A ceiling track hangs on two posts of square steel tube, 50 x 50 x 2 mm. Each post needs an end piece at the top, to meet the ceiling, and one at the bottom, to meet the rail. Please make one design serve both ends: 400 a year.

Take the post's axis as datum. The ceiling has two M8 anchors, 45 mm each side of it, in line across the rail. The rail's top is 74 mm wide and has a lengthwise slot for M8 screws on its centreline; nothing should stand out over its sides.

One post carries up to 300 N of weight. A sideways push on the robot below adds a moment across the rail, 65 N m at the rail and 84 N m at the ceiling. The room is steamy, and the posts stay up for years.

One flat plate can serve both ends if its holes suit the anchors, so it has two 9 mm holes 90 mm apart. At the rail they lie along the slot; at the ceiling the plate is turned a quarter.

It is laser-cut from 6 mm S235, which welds to the tube. The plate is 120 x 70 mm, so it stays within the rail's width.

At the rail, the push tips the plate over its long edge, 35 mm from the screws. Each screw then pulls (65 N m / 0.035 m + 300 N) / 2 = 1,080 N, 20 mm outside the post's wall. Over the full width that bends the plate to 1,080 x 20 / 420 mm³ = 51 MPa, well below the steel's 235.

Zinc keeps off rust and goes on after welding. A 12 mm hole in the middle lets the bath in and out of the tube. The corners are rounded to 8 mm.

CAD program (FreeCAD, mm):

```python
"""Hanger. One is welded to each end of a post: along the rail below, and across it on the ceiling."""

import FreeCAD as App
import Part
from FreeCAD import Vector

CLEAR = {2.5: 2.9, 3: 3.4, 4: 4.5, 5: 5.5, 6: 6.6, 8: 9, 10: 11}  # ISO 273 clearance holes
HANGER = (120, 70, 6)
HANGER_HOLES = 90
HANGER_VENT = 12


def holes(d, depth, places):
    return [Part.makeCylinder(d / 2, depth, Vector(*p)) for p in places]


hanger = Part.makeBox(*HANGER, Vector(-HANGER[0] / 2, -HANGER[1] / 2, 0))
corners = [e for e in hanger.Edges if e.BoundBox.ZLength > HANGER[2] / 2]
hanger = hanger.makeFillet(8, corners)
hanger = hanger.cut(holes(HANGER_VENT, HANGER[2], [(0, 0, 0)]))
hanger = hanger.cut(holes(CLEAR[8], HANGER[2], [(side * HANGER_HOLES / 2, 0, 0) for side in (1, -1)]))

result = hanger
Part.show(result)
```
